This is the floor of a small underwater vehicle; 50 a year. Datum: x forward from the middle, y to port, ground at z 0.

- Side panels at y ±169, with 5.5 mm holes at z 10, x ±75 and ±165.
- On top, at z 16: battery saddles, M5 threads at x -95 and 15, y ±30; gripper saddles, M4 threads at x 160 and 200, y -21 and -79; ballast, M5 threads at x -97, -125 and -153, y -100; lamp brackets, 4.5 mm holes at x 183 and 197, y ±128.
- Float screws high above, at x ±88, y ±138, are driven from below.
- Lifting thrusters at x 0, y ±119, 97 mm across, draw water from below.

Astern, the float ends at x -225, and cables amidships reach x -217; there this part must meet a wall or pile before they do. The battery weighs 2.3 kg; allow 2 g. Fresh and sea water.

Battery, gripper and ballast stand on this floor, yet water must pass through it. I rout it from 12 mm HDPE, which neither corrodes nor adds weight in water. It lies from z 4 to 16, so button heads under it stay off the ground.

The sides are screwed into its edges. Threads in HDPE would wear, so each 5.5 mm edge hole, 23 mm deep, meets a 10 mm cross hole for a barrel nut, 14 mm in. The sheet leaves 3.25 mm above and below the edge hole.

Two windows of 116 × 100 mm lie under the lifting thrusters. Three more in the middle leave crossbars 32 and 30 mm wide, just where the battery saddles stand. A bow notch 100 mm wide lies beside the gripper.

The stern tapers to a bumper 130 mm wide at x -228, 3 mm behind the float. Four 12 mm holes pass the driver for the float screws. The light lamps are the exception: their M4 threads are cut straight into the sheet.

CAD program (build123d, mm):

```python
"""Bottom panel. Here z 0 is the middle of the sheet, 10 mm above the ground."""

from functools import cache
from build123d import *

SIDES = (1, -1)
CORNERS = [(1, 1), (1, -1), (-1, 1), (-1, -1)]
CLEARANCE = {2.5: 2.9, 3: 3.4, 4: 4.5, 5: 5.5}  # ISO 273, medium
WELL_Y = 119
INSERT_X = 88
INSERT_Y = 138
PANEL_T = 12
PAD_R = 50  # from a thruster's axis to its pad
SIDE_Y = WELL_Y + PAD_R
WINDOW_R = 14
BOTTOM_X = (-184, 215)
BOTTOM_R = 10
BOTTOM_SCREWS_X = (-165, -75, 75, 165)
BUMPER_X, BUMPER_WIDTH = -228, 130  # the bottom panel's stern meets a wall or pile before the cables do
BOW_NOTCH = (100, 65, 45)  # width, depth and middle, beside the gripper
BOTTOM_WINDOWS = [(0, 102, 116, 100), (0, -102, 116, 100), (-160, 0, 96, 110), (-40, 0, 80, 70), (82, 0, 104, 70)]  # x, y, length, width
BARREL_D = 10
BARREL_AT = 14
EDGE_HOLE_DEPTH = 23
DRIVER_HOLE = 12  # in the bottom panel, under each float screw
BALLAST_AT = [(-97 - 28 * k, -100) for k in range(3)]  # the blocks trim the vehicle level, with a little lift left
LINER = 1
STRAP_SCREW = 10
BATTERY_SADDLES_X = (-95, 15)
SADDLE_SCREW_Y = 30
GRIPPER_SADDLES_X = (160, 200)
GRIP_Y = -50
GRIP_D = 36
LAMP_X = 190
LAMP_Y = 128
BRACKET_HOLES = 14
BELOW = (Align.CENTER, Align.CENTER, Align.MAX)


def drill(d, depth):
    Cylinder(d / 2, depth, align=BELOW, mode=Mode.SUBTRACT)


def facing(origin, normal):
    """A place on a face, with its z out of the face."""
    return Plane(origin, z_dir=normal).location


def square(length, width=None):
    return [(sx * length / 2, sy * (width or length) / 2) for sx, sy in CORNERS]


def seat(tube_d):
    """The radius of a cradle or strap round a lined tube."""
    return tube_d / 2 + LINER


BATTERY_FEET = [(x, sy * SADDLE_SCREW_Y) for x in BATTERY_SADDLES_X for sy in SIDES]
GRIPPER_FEET = [(x, GRIP_Y + sy * (seat(GRIP_D) + STRAP_SCREW)) for x in GRIPPER_SADDLES_X for sy in SIDES]
LAMP_FEET = [(LAMP_X + sx * BRACKET_HOLES / 2, sy * LAMP_Y) for sy in SIDES for sx in SIDES]
BOTTOM_BARRELS = [(x, sy * (SIDE_Y - BARREL_AT)) for sy in SIDES for x in BOTTOM_SCREWS_X]
BOTTOM_HOLES = {CLEARANCE[5]: BATTERY_FEET + BALLAST_AT, CLEARANCE[4]: GRIPPER_FEET, BARREL_D: BOTTOM_BARRELS, DRIVER_HOLE: square(2 * INSERT_X, 2 * INSERT_Y)}
BOTTOM_TAPPED = {4: LAMP_FEET}


def bottom_plan():
    with BuildSketch() as plan:
        half = [(BOTTOM_X[1], SIDE_Y), (BOTTOM_X[0], SIDE_Y), (BUMPER_X, BUMPER_WIDTH / 2)]
        Polygon(*half, *[(x, -y) for x, y in reversed(half)], align=None)
        with Locations((BOTTOM_X[1], BOW_NOTCH[2])):
            Rectangle(2 * BOW_NOTCH[1], BOW_NOTCH[0], mode=Mode.SUBTRACT)
        fillet(plan.vertices(), BOTTOM_R)
        for x, y, length, width in BOTTOM_WINDOWS:
            with Locations((x, y)):
                RectangleRounded(length, width, WINDOW_R, mode=Mode.SUBTRACT)
    return plan.sketch


@cache
def make_bottom_panel():
    with BuildPart() as part:
        extrude(bottom_plan(), PANEL_T / 2, both=True)
        for d, points in (*BOTTOM_HOLES.items(), *BOTTOM_TAPPED.items()):
            with Locations([(*p, PANEL_T / 2) for p in points]):
                drill(d, PANEL_T)
        with Locations([facing((x, sy * SIDE_Y, 0), (0, sy, 0)) for x in BOTTOM_SCREWS_X for sy in SIDES]):
            drill(CLEARANCE[5], EDGE_HOLE_DEPTH)
    return part.part


result = make_bottom_panel()
```
